In front of a drone's small 720p camera goes a clear cover that keeps out dust and fingers without shifting the focus. It sits in a round seat, 10.7 mm wide and 1.5 mm deep below the bezel's face, on a flat ledge that reaches in to a diameter of 8 mm and has a pocket 1.1 mm wide and 0.5 mm deep, 4.75 mm below the centre; the camera's face is 1.2 mm behind the ledge. The cover must stay behind the bezel's face, so that a wall or a carton can't scratch it, and 200,000 are needed a year.

Clarity and a hard surface point to acrylic, moulded in a polished tool. The disc is 10.6 mm wide, 0.05 mm a side smaller than its seat, and 1 mm thick at the rim.

The front is domed by 0.2 mm. A dome over a flat back would be a weak lens, so the back is hollowed by 0.13 mm over its smaller width. The radii are 5.3² / (2 × 0.2) = 70 mm and 4.3² / (2 × 0.13) = 71 mm. With nearly equal curves the focus stays where it is.

The crown stands 1.2 mm above the ledge and so lies 0.3 mm behind the bezel. At the back a flat rim, 1 mm wide, rests on the ledge and takes the glue outside the camera's view. The gate is on that rim, where the pocket swallows its mark.

The part in CadQuery (millimetres):

```python
"""Lens window. Both faces are curved alike, so that it leaves the camera's focus alone."""

import cadquery as cq

WALL = 1.0
LENS_R = 5.3
LENS_DOME, LENS_HOLLOW = 0.2, 0.13  # the rise of the window's two faces; its crown lies behind the bezel, which takes a knock


def dome_radius(r, rise):
    """The radius of the sphere whose cap has the base radius r and the given rise."""
    return (r**2 + rise**2) / (2 * rise)


window = (
    cq.Workplane("XZ")
    .moveTo(0, WALL + LENS_DOME)
    .radiusArc((LENS_R, WALL), dome_radius(LENS_R, LENS_DOME))
    .lineTo(LENS_R, 0)
    .lineTo(LENS_R - 1, 0)
    .radiusArc((0, LENS_HOLLOW), -dome_radius(LENS_R - 1, LENS_HOLLOW))
    .close()
    .revolve(360, (0, 0, 0), (0, 1, 0))
)

result = window
```
